Please design the cover that closes a servo drive's electronics housing and carries and cools its inverter. Coordinates: x from the motor's flange face, z from the underside, depth outward from the housing's rim plane.

- Opening: x 70 to 301, up to 112 mm high, with a rim 3.2 mm wide. Its upper edge, under the control unit, runs through (96, 94), (100, 94), (166, 112), (234, 112), (248, 99.5) and (301, 99.5). Five M4 screws at (76, 10), (76, 51.2), (114, 89.5), (295, 8) and (295, 93.8).
- Seal: 1.5 mm sponge, to be squeezed to 1 mm.
- Inverter board: back face at depth −2.5 mm; M3 screws at (104, 30), (166, 30), (226, 46), (277, 22), (180, 84) and (277, 84).
- Inverter module: 44.4 × 22 mm, centred at (135, 30), leads along both long sides, two M3 screws at ±19.5 mm. Its cooling face with foil lies at depth 3.9 mm and gives off about 20 W.
- An angled key must swing in at z 59 to 80 ahead of x 159.

Depth may reach 20 mm. There is no fan; outside are dust and damp cloths. 5,000 a year.

The cover is the module's heat sink, so it is aluminium. Die casting in A380 gives the 2.5 mm walls, the bosses and the notch for the key in one piece.

The cover runs hot. Its outer face of 0.021 m² is painted, and so sheds about 14 W/m²K to still air, radiation included; bare metal would radiate far less. If the housing, warm itself, takes none of the heat, 20 W hold the face 20 / (0.021 × 14) = 68 K above the room, which is 93 °C in a room at 25 °C. That is the mean: the heat enters near one end, and the 2.5 mm wall takes some 20 K to spread it, the foil another 3 K. The module's case thus reaches about 93 + 20 + 3 = 116 °C. Such a case is usually rated to 125 °C, so the module bears that, but in a room above about 34 °C the drive must be run at less power. A hand with a cloth is burnt, and a cover without a label gives no warning of it. The sunk field of 60 × 22 mm therefore takes a yellow label of 59 × 21 mm, its corners rounded to 3 mm like the field's, with the hot-surface sign and the words "Let cool before wiping". It is polyester, 0.1 mm thick, with an adhesive that bears 150 °C; the field is 0.5 mm deep, so a cloth doesn't catch the label's edge. The label warns but doesn't cool: the cover may be wiped only once it has cooled.

A pad of 47.4 × 21 mm rises to the module and is milled flat for the foil. It is narrower than the module, which keeps earthed metal away from the leads. Six bosses carry the board; a seventh takes an earth lead. All are spot-faced and tapped in the same set-up as the pad.

Round each of the five screws a pad 1 mm high reaches through the sponge to the rim. The screws then clamp metal on metal, and beside them the sponge is squeezed by a third. The two lower screws stand 219 mm apart; between them a sponge that presses with 0.05 N/mm² bows the cover's edge by about 0.2 mm, which leaves a squeeze of about a fifth. That is 1.2 mm where 1 mm is asked for, so with such a sponge the cover misses this need. The gasket's designer is therefore asked for a softer sponge, which presses with no more than 0.01 N/mm² at 1 mm; the bow is then 0.2 × 0.01 / 0.05 = 0.04 mm, and the sponge is squeezed to 1.04 mm.

Six pins of 3.4 mm place the sponge and enter just inside the rim with 0.2 mm of play, so the cover finds its position before the screws go in.

CAD program (CadQuery, mm):

```python
"""Side cover. x and z are the brief's; y points into the housing and the rim plane lies at y = -53.5, so depth = -53.5 - y."""

import math
import cadquery as cq

STOCK = 0.5  # on cast faces that are machined
NEAR = -64
RIM = -53.5
GAP = 1
GASKET_W = 3.2
STOP_D = {3: 5.6, 4: 6.6}
POCKET_X, NOSE_X, BLOCK_X, COVER_END, REAR = 70.5, 96, 159, 301, 305
TOP = 99.5
HUMP_Z = 112
NOSE_Z = 94
SEAM = [(NOSE_X, NOSE_Z), (100, NOSE_Z), (166, HUMP_Z), (234, HUMP_Z), (248, TOP)]  # where the control unit meets the side cover
CHANNEL = [(NOSE_X, 83.5, 1.5), (BLOCK_X, 80.5, 2), (BLOCK_X, 59, 5), (POCKET_X, 56.5, 1.5)]  # lets a key reach the upper flange bolt
KEEL = [(POCKET_X, 3.5), (150, 0)]
COVER_FACE = [(-62.5, -1), (-65, 13), (-65, 65), (-63, 80), (NEAR, 81), (NEAR, 115)]  # y, z
COVER_WALL, COVER_BLEND, SIDE_SCREW_SEAT = 2.5, 0.7, -61
SIDE_SCREWS = [(76, 51.2), (76, 10), (114, 89.5), (295, 93.8), (295, 8)]  # x, z
SIDE_SINK_D = 7.6
BADGE = (237, 297, 17, 39)  # sunk field on the side cover, for the hot-surface label
END_WALL = 6
COVER_PILOTS = [(180, 5.1), (260, 5.1), (295.9, 50), (268, 94.4), (200, 106.9), (75.6, 30)]
PILOT_D = 3.4
BOARD_THREAD = 7.2
POWER_BOARD_Y = -51
POWER_SCREWS = [(104, 30), (166, 30), (226, 46), (277, 22), (180, 84), (277, 84)]
MODULE_AT, MODULE = (135, 30), (44.4, 22, 5.4)  # SDIP-25L inverter module
MODULE_SLOTS = 39
MODULE_SCREWS = [(MODULE_AT[0] + side * MODULE_SLOTS / 2, MODULE_AT[1]) for side in (-1, 1)]
PAD_Y = -57.4
SINK_THREAD = 5.2
COVER_STUD, SPOT_D = (192, 94.5), 9
PITCH = {2.5: 0.45, 3: 0.5, 4: 0.7, 5: 0.8}
CLEAR = {2.5: 2.9, 3: 3.4, 4: 4.5}


def outline(points, radius=0):
    """A closed outline with rounded corners; a third number gives that corner a radius of its own."""
    sketch = cq.Sketch().polygon([p[:2] for p in [*points, points[0]]])
    for p in points:
        if r := p[2] if len(p) > 2 else radius:
            corner = cq.selectors.NearestToPointSelector((p[0], p[1], 0))
            sketch = sketch.reset().vertices(corner).fillet(r)
    return sketch.reset()


def frame(u0, u1, v0, v1, radius=0, grow=0):
    return outline([(u0 - grow, v0 - grow), (u1 + grow, v0 - grow), (u1 + grow, v1 + grow), (u0 - grow, v1 + grow)], radius)


def prism(sketch, start, end, taper=0):
    """The sketch (x, z) extruded from y = start to y = end, narrowing by the draft angle."""
    return cq.Workplane("XZ", origin=(0, start, 0)).placeSketch(sketch).extrude(start - end, taper=taper)


def discs(points, d, start, end, taper):
    """Round pins at those points (x, z) from y = start to y = end, narrowing by the draft angle."""
    height = abs(end - start)
    tip = d / 2 - height * math.tan(math.radians(taper))
    way = cq.Vector(0, end - start, 0)
    pins = [cq.Solid.makeCone(d / 2, tip, height, cq.Vector(x, start, z), way) for x, z in points]
    return cq.Workplane(obj=cq.Compound.makeCompound(pins))


def tapped(d, thread):
    """A blind tapped hole from y = 0 toward -y, with the drill's point."""
    core, depth = d - PITCH[d], thread + 2 * PITCH[d]
    return (
        cq.Workplane("XY")
        .polyline([(0, 1), (d / 2, 1), (d / 2, -thread), (core / 2, -thread), (core / 2, -depth), (0, -depth - core / 2 * math.tan(math.radians(20)))])
        .close()
        .revolve(360, (0, 0), (0, 1))
    )


COVER_OUTLINE = [(*KEEL[0], 1.5), (*KEEL[1], 200), (COVER_END, 0, 1), (COVER_END, TOP, 1), *[(*p, 1.5) for p in reversed(SEAM)], *CHANNEL]
OPENING = [(81.3, 15), (POCKET_X + GASKET_W, 15.3), (POCKET_X + GASKET_W, 45.9), (81.3, 46.2), (81.5, 53.5), (BLOCK_X + END_WALL - 1, 55.8), (BLOCK_X + END_WALL - 1, 83.6),
           (119.5, 85.8), (119.5, 95.9), (166.5, HUMP_Z - GASKET_W), (232.8, HUMP_Z - GASKET_W), (246.8, TOP - GASKET_W), (289.6, TOP - GASKET_W), (289.6, 88.4),
           (COVER_END - GASKET_W, 88.4), (COVER_END - GASKET_W, 13.4), (289.6, 13.4), (289.6, GASKET_W), (150, GASKET_W, 200), (81.3, 6.3)]  # what the rim leaves open


def cover_skin(inset=0):
    """All that lies behind the side cover's creased face."""
    return (
        cq.Workplane("YZ", origin=(POCKET_X - 5, 0, 0))
        .polyline([*[(y + inset, z) for y, z in COVER_FACE], (RIM + 5, 115), (RIM + 5, -1)])
        .close()
        .extrude(REAR - POCKET_X + 10)
    )


def channel_end(grow=0):
    """The channel runs out in a half cone."""
    (_, top, _), (_, bottom, _) = CHANNEL[1:3]
    return discs([(BLOCK_X - 4.5, (top + bottom) / 2)], top - bottom + 0.6 + 2 * grow, NEAR - 1.5, RIM - GAP, 32)


def module_pad(grow=0):
    """Narrower than the module, so that it keeps away from the leads."""
    (x, z), width, height = MODULE_AT, MODULE[0] + 3, MODULE[1] - 1
    return frame(x - width / 2, x + width / 2, z - height / 2, z + height / 2, 3, grow)


def rim_edges(body):
    """The border of all the faces that look toward -y."""
    faces = [face for face in body.faces().vals() if face.normalAt().y < -0.8]
    edges = [edge for face in faces for edge in face.Edges()]
    return [edge for edge in edges if sum(map(edge.isSame, edges)) == 1]


cover_room = (
    prism(outline(OPENING, 2), RIM - GAP, NEAR - 2, 3)
    .intersect(cover_skin(COVER_WALL))
    .cut(channel_end(COVER_WALL + 0.5))
)

# Pads that reach through a gasket, one round each screw
stops = discs(SIDE_SCREWS, STOP_D[4], RIM - GAP, RIM, 3).cut(discs(SIDE_SCREWS, CLEAR[4] + 0.1, RIM, RIM - GAP, 3))

cover = prism(outline(COVER_OUTLINE), RIM - GAP, NEAR - 2, 1.5).intersect(cover_skin())
cover = cover.newObject(rim_edges(cover)).fillet(COVER_BLEND)
cover = (
    cover.cut(cover_room)
    .union(discs([*POWER_SCREWS, COVER_STUD], 8, NEAR + 1.2, POWER_BOARD_Y + STOCK, 3))
    .union(prism(module_pad(0.5), NEAR + 1.2, PAD_Y + STOCK, 5))
    .union(discs(COVER_PILOTS, PILOT_D + 3, NEAR + 1.2, RIM - GAP, 3))
    .union(discs(COVER_PILOTS, PILOT_D, RIM - GAP, RIM + 3, 3))
    .cut(channel_end())
    .cut(prism(frame(*BADGE, 3), NEAR - 1, NEAR - 0.5, 10))
    .cut(discs(SIDE_SCREWS, SIDE_SINK_D + 0.4, NEAR - 2, SIDE_SCREW_SEAT, 3))
    .cut(discs(SIDE_SCREWS, CLEAR[4] + 0.5, SIDE_SCREW_SEAT, RIM - GAP, 2))
    .union(stops)
)

spots = (
    cq.Workplane("XZ", origin=(0, POWER_BOARD_Y, 0))
    .pushPoints([*POWER_SCREWS, COVER_STUD])
    .circle(SPOT_D / 2)
    .extrude(-1)
)
cover = cover.cut(prism(module_pad(1), PAD_Y, PAD_Y + 1)).cut(spots)
for x, z in MODULE_SCREWS:
    cover = cover.cut(tapped(3, SINK_THREAD).translate((x, PAD_Y, z)))
for x, z in [*POWER_SCREWS, COVER_STUD]:
    cover = cover.cut(tapped(3, BOARD_THREAD).translate((x, POWER_BOARD_Y, z)))

result = cover
```
